A drive wheel on our classroom robot is built from two toothed plates, and this is the one next to the motor. Datum is the wheel's axis.

It is driven by a hexagon bar, 8 mm across flats, that passes through its centre. Three M3 screws on a radius of 9.3 tie it to spacers, 14 mm long, and so to the outer plate, whose teeth must line up with these.

The track has hinge pins 7.5 mm apart, which must run on a circle of 22.8 radius. Round each pin the link has a barrel of 1.7 radius. Between barrels, each link has a window on either side of its middle, from 5.7 to 8.8 mm out, for the teeth. This plate's inner face stands 7 mm from the track's middle.

A blocked track means 0.62 N m at the axis. The plate runs dry, indoors, and should be light. Quantity: 6,000 a year.

Pins 7.5 mm apart on a 22.8 mm radius give 19 teeth. The plate is 1.5 mm thick, so its teeth lie from 7 to 8.5 mm out and stay inside the windows. It is stamped from 5052-H32 and anodised; at thousands a year a die suits an outline with so many edges.

The barrels' inner sides come to 21.08 mm from the axis, and the tooth roots lie just under them at 21.05. The teeth taper from 4.4 mm at the root to 1.7 at the tip, so they enter the 4.1 mm between barrels easily.

The hexagon hole is 8.2 across flats. Its flats face the screw holes and leave 3.6 mm of metal.

Three windows save mass and leave spokes 5.6 mm wide. A blocked track pulls with 27 N. If one spoke took it all, the stress through its screw hole would be about 58 MPa, well under the yield of 193. A 1.2 mm index hole takes a wire to line up the two plates' teeth.

The part in build123d (millimetres):

```python
"""Inner drive plate."""

import math
from build123d import *

TEETH = 19
STEP = 360 / TEETH
SHEET = 1.5
M3_CLEAR = 3.2
TIP_R, ROOT_R = 24.3, 21.05
TOOTH_BASE, TOOTH_TIP, TOOTH_R = 4.4, 1.7, 0.7
WINDOW_IN, WINDOW_OUT, WINDOW_R, SPOKE_W = 9, 17.8, 2, 5.6
BOLT_R = 9.3
INDEX_R, INDEX_D, INDEX_ANGLE = 18.6, 1.2, 117  # lines up the teeth of a pair
COUPLING_AF = 8
HEX_PLAY = 0.2


def polar(radius, angle):
    return radius * math.cos(math.radians(angle)), radius * math.sin(math.radians(angle))


def tooth_corners():
    """The four corners of each tooth, anticlockwise; one tooth stands on +x."""
    base = math.degrees(math.asin(TOOTH_BASE / 2 / ROOT_R))
    tip = math.degrees(math.atan(TOOTH_TIP / 2 / TIP_R))
    reach = math.hypot(TIP_R, TOOTH_TIP / 2)
    return [polar(r, k * STEP + a) for k in range(TEETH) for r, a in ((ROOT_R, -base), (reach, -tip), (reach, tip), (ROOT_R, base))]


def sprocket_outline():
    """Teeth, three windows, three screw holes and the index hole: the same in all eight plates."""
    with BuildSketch() as windows:
        Circle(WINDOW_OUT)
        Circle(WINDOW_IN, mode=Mode.SUBTRACT)
        with PolarLocations(TIP_R / 2, 3):
            Rectangle(TIP_R, SPOKE_W, mode=Mode.SUBTRACT)
        fillet(windows.vertices(), WINDOW_R)
    with BuildSketch() as outline:
        Polygon(*tooth_corners(), align=None)
        fillet(outline.vertices(), TOOTH_R)
        add(windows.sketch, mode=Mode.SUBTRACT)
        with PolarLocations(BOLT_R, 3):
            Circle(M3_CLEAR / 2, mode=Mode.SUBTRACT)
        with Locations(polar(INDEX_R, INDEX_ANGLE)):
            Circle(INDEX_D / 2, mode=Mode.SUBTRACT)
    return outline.sketch


with BuildPart() as plate:
    extrude(sprocket_outline(), amount=SHEET)
    with BuildSketch():  # takes the torque from the coupling's hexagon
        RegularPolygon((COUPLING_AF + HEX_PLAY) / 2, 6, major_radius=False, rotation=30)
    extrude(amount=SHEET, mode=Mode.SUBTRACT)

result = plate.part
```
